An operator stands at a shallow control console on the front of a machine, leans on it and pulls a keyboard drawer from it. This part is the console's upright outer wall.

Datum: middle of the console at the machine's face, level with the console's top; y negative to the operator. Sizes in mm.
- The top plate, 1.9 thick, lies on the wall. Its outline runs from x ±690 at the machine to y -92, in to x ±378, and out to y -200. Its corners away from the machine have a radius of 45, and the wall follows it flush.
- A back plate covers y -4.76 to 0; the wall ends against it.
- The console is 85 high in all.
- The drawer is 544 wide and 38 high, its floor 84 below the top. Slides 12 thick run on each side, carried by upright plates whose inner faces are at x ±284. The drawer's front closes flush at y -200.
- 60 a year.

The top plate gives the outline, so the choices left are how to form it and how to let the drawer out. I use one strip of 1.52 mm DC01, laser cut and bent six times on the press brake, each bend in short steps. Rolls don't suit it: only 18 mm of flat lies between an outward bend and the inward one beside it, and the outer roll would bear on the bend already made. A single strip leaves no upright joint in the face that the operator leans on. The seam with the top plate does run where the arms rest, so it is ground flush and its edge smoothed before coating. The four outward bends have 43.48 mm inside, which makes 45 mm outside. The two inward ones have 45 mm on the face that shows.

The wall is 83.1 mm high, the console's 85 less the top plate. The drawer's gap is 570 x 56 mm and open at the bottom. It leaves 13 mm on each side of the drawer for the slides, and its edges end on the upright plates' front edges, 1 mm outside their inner faces. Above the gap 27 mm of wall remains to tie the front together, and the top plate welded along it stiffens that bridge. The console is coated as one after welding.

The model, in CadQuery:

```python
"""Console skirt."""

import cadquery as cq

THIN, SHEET, PLATE = 1.52, 1.9, 4.76  # 16 and 14 gauge, 3/16 inch
WIDTH = 1380
HALF = WIDTH / 2
BASE_Z = 675
TABLE = 760
CONSOLE_H, CONSOLE_Y, BULGE_Y, BULGE_X, CONSOLE_R = TABLE - BASE_Z, -92, -200, 378, 45
DRAWER_GAP = (570, 56)

# Right half of the bent strip: along the outside to the middle, then back along the inside
skirt = (
    cq.Workplane("XY", origin=(0, 0, -CONSOLE_H))
    .moveTo(HALF, -PLATE)
    .lineTo(HALF, CONSOLE_Y + CONSOLE_R)
    .tangentArcPoint((HALF - CONSOLE_R, CONSOLE_Y), relative=False)
    .lineTo(BULGE_X + CONSOLE_R, CONSOLE_Y)
    .tangentArcPoint((BULGE_X, CONSOLE_Y - CONSOLE_R), relative=False)
    .lineTo(BULGE_X, BULGE_Y + CONSOLE_R)
    .tangentArcPoint((BULGE_X - CONSOLE_R, BULGE_Y), relative=False)
    .lineTo(0, BULGE_Y)
    .lineTo(0, BULGE_Y + THIN)
    .lineTo(BULGE_X - CONSOLE_R, BULGE_Y + THIN)
    .tangentArcPoint((BULGE_X - THIN, BULGE_Y + CONSOLE_R), relative=False)
    .lineTo(BULGE_X - THIN, CONSOLE_Y - CONSOLE_R)
    .tangentArcPoint((BULGE_X + CONSOLE_R, CONSOLE_Y + THIN), relative=False)
    .lineTo(HALF - CONSOLE_R, CONSOLE_Y + THIN)
    .tangentArcPoint((HALF - THIN, CONSOLE_Y + CONSOLE_R), relative=False)
    .lineTo(HALF - THIN, -PLATE)
    .close()
    .extrude(CONSOLE_H - SHEET)
    .mirror("YZ", union=True)
)

drawer_gap = cq.Workplane("XY", origin=(0, BULGE_Y, -CONSOLE_H)).box(
    DRAWER_GAP[0], THIN, DRAWER_GAP[1], centered=(True, False, False)
)

result = skirt.cut(drawer_gap)
```
